This is the left wall of a cabinet for two gas cylinders, 450 mm deep, 1799 mm from room floor to roof underside and at most 8 kg; 400 a year. Measured from its outer face, front plane and the floor, it meets plinth and header at M5 points 18 mm in and 22, 60, 1662 and 1770 mm up, an 8 mm door seal 27 to 35 mm in, the back at 4 mm joints 18 mm in, every 325 mm from 130 up, roof and lid at M5 screws 16 mm in and 180 and 240 mm back, which also earth the wall because the cabinet runs on 230 V, and sealed floor and partition trays ending 1.5 mm in. Gas tubes leave through grommets with 16 mm necks, 1435 mm up and 175 and 275 mm back; a door forced against its stop puts 500 N on the header, and the wall is wiped with detergent.

Mass decides the sheet. The panel unfolds to about 0.94 m², so in 1 mm DC01 it weighs 0.94 × 7.85 = 7.4 kg; 1.5 mm would weigh 11.1 kg against the 8 kg allowed. It is laser cut, folded and powder coated, which suits a dry room and mild detergent.

The front flange is 35 mm wide, because it must hold the screws at 18 mm and still back the seal out to 35 mm. The rear flange has the same width and 4.3 mm holes, which the coat closes to 4.1 mm for 4 mm rivets. A 28 mm top flange takes two clinch nuts for roof and lid. Threads and lands at both nuts are masked from the powder and stay bare, so that the screws earth the wall. At the upper corners each flange stops 4 mm short, so that the bends do not run into each other.

Even if the lower of the header's two screws takes all 500 N, it bears on the sheet with 500 / (5 × 1) = 100 MPa, below the 140 MPa at which DC01 may yield. The ports are plain 16 mm holes that the grommets snap into.

The model, in build123d:

```python
"""Left side. Origin: on the floor, under the outer face, 40 mm in front of the wall's front plane."""

from build123d import *

WIDTH, BODY_DEPTH, HEIGHT, FRONT = 900, 450, 1800, 40
HALF, REAR = WIDTH / 2, FRONT + BODY_DEPTH
THIN = 1
THICK = 3
TOP = HEIGHT - THIN
FLANGE = 35
TOP_FLANGE = 28
SIDE_R = 2
RELIEF = 1
PORTS, PORT_Z, PORT_D = (215, 315), 1435, 16
RIVET_HOLE = 4.3
M5_HOLE = 6
CLINCH_HOLE = 6.4
GLAND_HOLE = 12.2
SIDES = (-1, 1)
FIX_X, PLINTH_SCREWS, HEADER_SCREWS = HALF - 18, (22, 60), (1662, 1770)
SIDE_RIVETS = [(s * FIX_X, z) for s in SIDES for z in range(130, HEIGHT, 325)]
LID_D = 250
ROOF_SIDE = [(s * (HALF - 16), LID_D + t * 30) for s in SIDES for t in SIDES]
DEVICE_Z = 1720
INLET_Y, INLET_CUT, REMOTE_Y = 140, (27.5, 47.5), 80  # openings in the right side only
EARTH_Y, EARTH_PITCH = 235, 30  # earth studs, in the right side only
SIDE_EARTH = {name: (EARTH_Y - EARTH_PITCH * k, 1730) for k, name in enumerate(("partition", "inlet"))}  # on the right side
UP = (0, 0, 1)
IN = (0, 1, 0)


def upright(y):
    """The plane at y, with x across and z up; it faces the front."""
    return Plane.XZ.offset(-y)


def folded(t, *points):
    """Section of a folded sheet, which lies left of the line through the points. A third number is that corner's radius."""
    face = [Vector(*p[:2]) for p in points]
    left = [(b - a).normalized().rotate(Axis.Z, 90) for a, b in zip(face, face[1:])]
    back = [p + (a + b) * (t / (1 + a.dot(b))) for p, a, b in zip(face, left[:1] + left, left + left[-1:])]
    turns = [1 if a.cross(b).Z > 0 else -1 for a, b in zip(left, left[1:])]
    with BuildSketch() as section:
        Polygon(*face, *back[::-1], align=None)
        for point, turn, near, far in zip(points[1:], turns, face[1:], back[1:]):
            radius = point[2] if len(point) > 2 else 2 * t if turn > 0 else t
            fillet(section.vertices().sort_by_distance(near)[0], radius)
            fillet(section.vertices().sort_by_distance(far)[0], radius - turn * t)
    return section.sketch


def block(plane, u, v, depth, radius=0, mode=Mode.ADD):
    """A rectangle over the ranges u and v, extruded from the plane."""
    with BuildSketch(plane) as outline:
        with Locations((sum(u) / 2, sum(v) / 2)):
            Rectangle(u[1] - u[0], v[1] - v[0])
        if radius:
            fillet(outline.vertices(), radius)
    extrude(outline.sketch, depth, mode=mode)


def span(size, middle=0):
    return middle - size / 2, middle + size / 2


def pierce(plane, d, points, reach=THICK):
    """Holes through the sheet that lies at the plane."""
    with BuildSketch(plane) as holes:
        with Locations(*points):
            Circle(d / 2)
    extrude(holes.sketch, reach, both=True, mode=Mode.SUBTRACT)


def handed(part, side):
    return part if side > 0 else part.mirror(Plane.YZ)


side = -1

bend = SIDE_R + THIN
notch = bend + RELIEF
with BuildPart() as panel:
    extrude(folded(THIN, (-FLANGE, FRONT), (0, FRONT, bend), (0, REAR, bend), (-FLANGE, REAR)), TOP - notch, dir=UP)
    extrude(upright(FRONT + notch) * folded(THIN, (0, 0), (0, TOP, bend), (-TOP_FLANGE, TOP)), BODY_DEPTH - 2 * notch, dir=IN)
    pierce(upright(FRONT), M5_HOLE, [(FIX_X - HALF, z) for z in PLINTH_SCREWS + HEADER_SCREWS])
    pierce(upright(REAR), RIVET_HOLE, [(x - HALF, z) for x, z in SIDE_RIVETS if x > 0])
    pierce(Plane.XY.offset(TOP), CLINCH_HOLE, [(x - HALF, y) for x, y in ROOF_SIDE if x > 0])
    if side < 0:
        pierce(Plane.YZ, PORT_D, [(y, PORT_Z) for y in PORTS])
    else:
        block(Plane.YZ, span(INLET_CUT[0], INLET_Y), span(INLET_CUT[1], DEVICE_Z), -THIN, 1, Mode.SUBTRACT)
        pierce(Plane.YZ, 5, [*SIDE_EARTH.values()])
        pierce(Plane.YZ, GLAND_HOLE, [(REMOTE_Y, DEVICE_Z)])

result = handed(panel.part, side)
```
